The base of a flight simulator is dressed in 5 mm plastic covers, and this part lies under one of them and carries whoever steps there: 981 N on one foot, anywhere. In plan from the machine's centre, in mm, the cover's top runs from (221, 742) in a shallow arc through (477, 583) to (630, 456), straight to (880, 653), in an arc through (606, 868) to (330, 1040), and by (221, 1055) back to the start; its underside is 204 above the deck, its inner edges are rounded 4, and two 3.5 x 25 screws come through its skirt at 22% and 78% of the first arc. Posts with M6 threads, cut to suit the part, stand at (262, 770), (262, 1005), (580, 815), (635, 510) and (750, 600); the hall is dry, and we need 60 a year.

Between posts, a foot does most harm on the inner edge, midway from (262, 770) to (635, 510), which are 455 mm apart. If a 150 mm strip takes it all, 22 mm plywood sees 981 x 455 / 4 / 12,100 = 9 N/mm². At 12 mm it would be 31, too near breaking, so I take 22. The outer corner near (880, 653) overhangs its post by about 130 mm; the whole load at its very tip would bring about 10 N/mm² in such a strip, which a trial load should confirm.

Plywood suits a router, which cuts the curved outline in one setting. The inner edge touches the cover's skirt, so the two screws pull against solid wood; elsewhere I leave about 1 to 4 mm. Their 2.5 mm pilot holes lie at mid-thickness, farthest from both faces. The top edge has a 3 mm chamfer and the corners an 8 mm radius, to clear the rounding inside the cover. Five countersunk 6.6 mm holes keep the screw heads flush, so the cover lies flat.

The part in build123d (millimetres):

```python
"""Right corner tread."""

import math
from typing import NamedTuple
from build123d import *

DOWN = (0, 0, -1)
PITCH = {2.5: 0.45, 3: 0.5, 4: 0.7, 5: 0.8, 6: 1, 8: 1.25, 10: 1.5, 12: 1.75}
CLEAR = {3: 3.4, 4: 4.5, 5: 5.5, 6: 6.6, 8: 9, 10: 11}
SINK_D = {CLEAR[6]: 13.5, CLEAR[8]: 18}  # countersinks for ISO 10642 M6 and M8


class Holes(NamedTuple):
    """Holes of one size: kind is drill, ream, tap, sink (countersunk for ISO 10642) or lead (a bore's lead-in, depth deep); they start at their places."""
    kind: str
    d: float
    depth: float
    places: list
    along: tuple = DOWN
    blind: bool = False


LEVELLER_H = 5
BEAM_H = 40
BEAM_TOP = LEVELLER_H + BEAM_H
DECK_T = 6
DECK_Z = BEAM_TOP + DECK_T
SHROUD_WALL = 5
SHROUD_DRAFT = 1.2
SEAM = 1
HIGH_Z = 260
STEP_HALF = 216
JOINT_LINE = ((630, 450), (968, 716))  # where a corner segment meets a side segment
CORNER_INNER = ((742, 733), ((477, 583), (471, 576)), (630, 622))
CORNER_OUTER = ((1055, 1212), ((330, 1040), (345, 1200)), ((606, 868), (650, 1000)), (880, 968))
TREAD_T, TREAD_PLAY, TREAD_EDGE, TREAD_CORNER = 22, 2, 3, 8  # a plywood tread under each segment's top carries whoever steps on it
CORNER_POSTS = ((262, 770), (262, 1005), (580, 815), (635, 510), (750, 600))
SKIRT_SCREWS, SKIRT_SCREW = (0.22, 0.78), (3.5, 25)  # shares of a segment's inner edge, where it is screwed to its tread


def cut(*groups):
    """Cuts holes in the part being built; a blind thread has its core hole three pitches deeper."""
    tools = []
    for h in groups:
        for mouth in (Plane(Vector(p), z_dir=h.along) for p in h.places):
            tools.append(Solid.make_cone(h.d / 2 + h.depth, h.d / 2 - h.depth, 2 * h.depth, mouth) if h.kind == "lead" else Solid.make_cylinder(h.d / 2, h.depth, mouth))
            if h.kind == "tap" and h.blind:
                tools.append(Solid.make_cylinder((h.d - PITCH[h.d]) / 2, h.depth + 3 * PITCH[h.d], mouth))
            if h.kind == "sink":
                tools.append(Solid.make_cone(SINK_D[h.d] / 2, h.d / 2, (SINK_D[h.d] - h.d) / 2, mouth))
    if tools:
        add(tools, mode=Mode.SUBTRACT)


def spot(place, *point):
    return (place * Pos(*point)).position


def way(place, direction):
    return spot(place, *direction) - place.position


def facing(at, z_dir, x_dir=None):
    return Plane(Vector(at), z_dir=Vector(z_dir), x_dir=x_dir and Vector(x_dir)).location


def on_joint(x, shift):
    """The point at x on the line between a corner and a side segment, moved along y."""
    (x0, y0), (x1, y1) = JOINT_LINE
    return x, y0 + (x - x0) * (y1 - y0) / (x1 - x0) + shift * math.hypot(x1 - x0, y1 - y0) / (x1 - x0)


def end_gap(level, top):
    return SEAM / 2 + (1 - level) * (top - DECK_Z) * math.tan(math.radians(SHROUD_DRAFT))


def plan(runs, z, inset):
    """A face at height z from runs of two points (a line) or three (an arc)."""
    with BuildSketch(Plane.XY.offset(z)) as sketch:
        with BuildLine():
            for run in runs:
                Line(*run) if len(run) == 2 else ThreePointArc(*run)
        make_face()
        if inset:
            offset(amount=-inset, kind=Kind.INTERSECTION)
    return sketch.sketch


def corner_plan(level):
    gap = end_gap(level, HIGH_Z)
    (a, m, d), (b, k, n, c) = [v[level] for v in CORNER_INNER], [v[level] for v in CORNER_OUTER]
    a, b, c, d = (STEP_HALF + gap, a), (STEP_HALF + gap, b), on_joint(c, gap), on_joint(d, gap)
    return [(a, m, d), (d, c), (c, n, k), (k, b), (b, a)]


def skirt_screws(runs, top):
    """The places of the screws in a segment's inner skirt, with z out of it."""
    upper, lower = [Edge.make_line(*run) if len(run) == 2 else Edge.make_three_point_arc(*run) for run in (runs(0)[0], runs(1)[0])]
    places = []
    for share in SKIRT_SCREWS:
        a, b = upper @ share + Vector(0, 0, top - DECK_Z), lower @ share
        out = (upper % share).cross(a - b).normalized()
        places.append(facing(a + (b - a) * ((SHROUD_WALL + TREAD_T / 2) / a.Z), out * math.copysign(1, out.Z)))
    return places


def holes_at(places, d, depth, blind=False):
    """Along each place's -z, from just outside it."""
    return [Holes("drill", d, depth + 1, [spot(p, 0, 0, 1)], tuple(way(p, DOWN)), blind) for p in places]


def tread_pilots(runs, top):
    return holes_at([p * Pos(0, 0, -SHROUD_WALL) for p in skirt_screws(runs, top)], 2.5, SKIRT_SCREW[1] - SHROUD_WALL + 2, True)


class Tread(NamedTuple):
    """It lies under a segment's top, with play all round but at the inner skirt."""
    runs: object
    top: float
    posts: list

    @property
    def z(self):
        return self.top - SHROUD_WALL - DECK_Z

    def face(self):
        with BuildSketch() as sketch:
            with Locations(sum((Vector(p) for p in self.posts), Vector()).normalized() * -TREAD_PLAY):
                add(plan(self.runs(0), 0, SHROUD_WALL + TREAD_PLAY))
            fillet(sketch.vertices(), TREAD_CORNER)
        return sketch.sketch

    def holes(self):
        return [Holes("sink", CLEAR[6], TREAD_T, [(x, y, self.z) for x, y in self.posts]), *tread_pilots(self.runs, self.top)]


CORNER_TREAD = Tread(corner_plan, HIGH_Z, CORNER_POSTS)
board = CORNER_TREAD

with BuildPart() as part:
    extrude(Pos(0, 0, board.z) * board.face(), TREAD_T, dir=DOWN)
    chamfer(part.edges().group_by(Axis.Z)[-1], TREAD_EDGE)
    cut(*board.holes())

result = part.part
```
